Inside a meter, the current from an external transformer has to pass once through a ring sensor and return to the circuit board. This link must never open.
- Current: 6 A continuous, 120 A for 0.5 s.
- Board: 1.6 mm thick, with two 1.8 mm solder holes 17 mm apart.
- Sensor: stands over one hole and is 9.0 mm high. Its bore narrows to 2.2 mm.
- The bore's upper mouth is countersunk, from 5 mm wide at the top to 2.4 mm at 0.65 mm depth.
- The sensor is already soldered down when the link goes in from above.
- Surroundings reach +55 °C; the link should add hardly any heat.
- 150,000 a year, three in each meter.

A single piece of wire has no joint but its two solder points, so the link is a staple of tinned copper, cut and bent.

The holes and the bore allow 1.6 mm wire. Its 2.01 mm² carry 6 / 2.01 = 3.0 A/mm². At 120 A for 0.5 s it warms by about 10 K from +55 °C, even if no heat escapes.

The legs are 17 mm apart. The bridge lies on the sensor, its centre 9.8 mm above the board, which sets the height without a jig. The legs pass through the board and stand out 1 mm for solder.

The bends have a centre-line radius of 2.5 mm. Inside, that leaves 1.7 mm, over one wire diameter, which soft copper takes without cracking. The countersink sets the upper limit: a 3 mm bend would foul its lower edge and hold the bridge off the sensor.

CAD program (CadQuery, mm):

```python
"""Primary loop. The board's top is z = 0."""

import cadquery as cq

BOARD_T = 1.6
MAIN_PITCH = 8.5
LEAD_OUT = 1  # of leads under a board
CUP_H = 9
LOOP_D, LOOP_R, LOOP_SPAN = 1.6, 2.5, 2 * MAIN_PITCH
LOOP_H = CUP_H + LOOP_D / 2  # the bridge lies on the sensor, CUP_H high

foot = -BOARD_T - LEAD_OUT
path = (
    cq.Workplane("XZ")
    .moveTo(0, foot)
    .lineTo(0, LOOP_H - LOOP_R)
    .tangentArcPoint((-LOOP_R, LOOP_R))
    .lineTo(-LOOP_SPAN + LOOP_R, LOOP_H)
    .tangentArcPoint((-LOOP_R, -LOOP_R))
    .lineTo(-LOOP_SPAN, foot)
)
loop = cq.Workplane("XY", origin=(0, 0, foot)).circle(LOOP_D / 2).sweep(path)

result = loop
```
